- Closes the hub of a road wheel on a tracked carrier and keeps its bearing in.
- Datum: the hub's outer face, 64 mm in diameter, with three M4 threads on a 55.5 mm circle.
- The bearing sits in a 47 mm bore, its outer face 5.9 mm below the datum. Its outer ring turns with the wheel.
- The axle stands still. It ends 2.5 mm below the datum and carries a circlip against the inner ring; keep clear of both within a 38 mm circle.
- Side load: up to 1 kN, when the track drags the wheel inward in a turn.
- Mud, stones and washing down.
- 3,200 a year.

Only the bearing's outer ring may be touched, so the cap has a hollow spigot: 46.9 mm outside, 41 mm inside, 5.75 mm long. It stops 0.15 mm short of the ring. The cap therefore seats on the hub face and not on the bearing, and the wheel has hardly any side play.

The 1 kN passes through the spigot into three M4 screws, about 330 N each. The face is a 2.5 mm disc of 64 mm, flush with the hub, so its edge catches no stones. It is closed in the middle, which keeps mud off the circlip. The 4.5 mm screw holes leave 2 mm to the rim and 2 mm to the spigot.

At 3,200 a year it suits bar work on a lathe: turned and parted in free-cutting steel, then drilled and zinc plated.

The model, in build123d:

```python
"""Wheel cap. z points outward along the axle, and the hub's outer face lies at z = 60."""

from build123d import *

CLEAR = {3: 3.4, 4: 4.5, 5: 5.5, 6: 6.6, 8: 9, 10: 11}  # ISO 273, medium
LEAD_IN = 0.6  # chamfer of the disc's rim and the spigot's tip
WHEEL_FACE = 60
HUB_R = 32
WHEEL_BEARING = (20, 47, 20.6, 29)  # 3204: bore, outside, width, inner ring
WHEEL_SHOULDER, SHOULDER_BORE = 33.5, 41
WHEEL_CLIP = WHEEL_SHOULDER + WHEEL_BEARING[2]
CAP_T = 2.5
CAP_PCD = 55.5
CAP_PLAY = 0.15


def ring_of(count, diameter, start=0):
    return [polar(diameter / 2, start + 360 * k / count) for k in range(count)]


def rims(part, *places):
    """The circular edges about z at (diameter, height)."""
    circles = part.edges().filter_by(GeomType.CIRCLE)
    return [e for d, z in places for e in circles if abs(2 * e.radius - d) < 0.005 and (e.arc_center - Vector(0, 0, z)).length < 0.005]


def rod(d, z0, z1, mode=Mode.ADD, on=Plane.XY):
    """A cylinder on the axis of a plane, from z0 to z1."""
    with BuildSketch(on.offset(z0)) as section:
        Circle(d / 2)
    extrude(section.sketch, amount=z1 - z0, mode=mode)


CAP_SPIGOT, CAP_TIP = WHEEL_BEARING[1] - 0.1, WHEEL_CLIP + CAP_PLAY

with BuildPart() as cap:
    rod(2 * HUB_R, WHEEL_FACE, WHEEL_FACE + CAP_T)
    rod(CAP_SPIGOT, CAP_TIP, WHEEL_FACE)  # holds the outer ring
    rod(SHOULDER_BORE, CAP_TIP, WHEEL_FACE, Mode.SUBTRACT)
    chamfer(rims(cap, (2 * HUB_R, WHEEL_FACE + CAP_T), (CAP_SPIGOT, CAP_TIP)), LEAD_IN)
    with Locations(*ring_of(3, CAP_PCD)):
        Hole(CLEAR[4] / 2, 2 * WHEEL_FACE)

result = cap.part
```
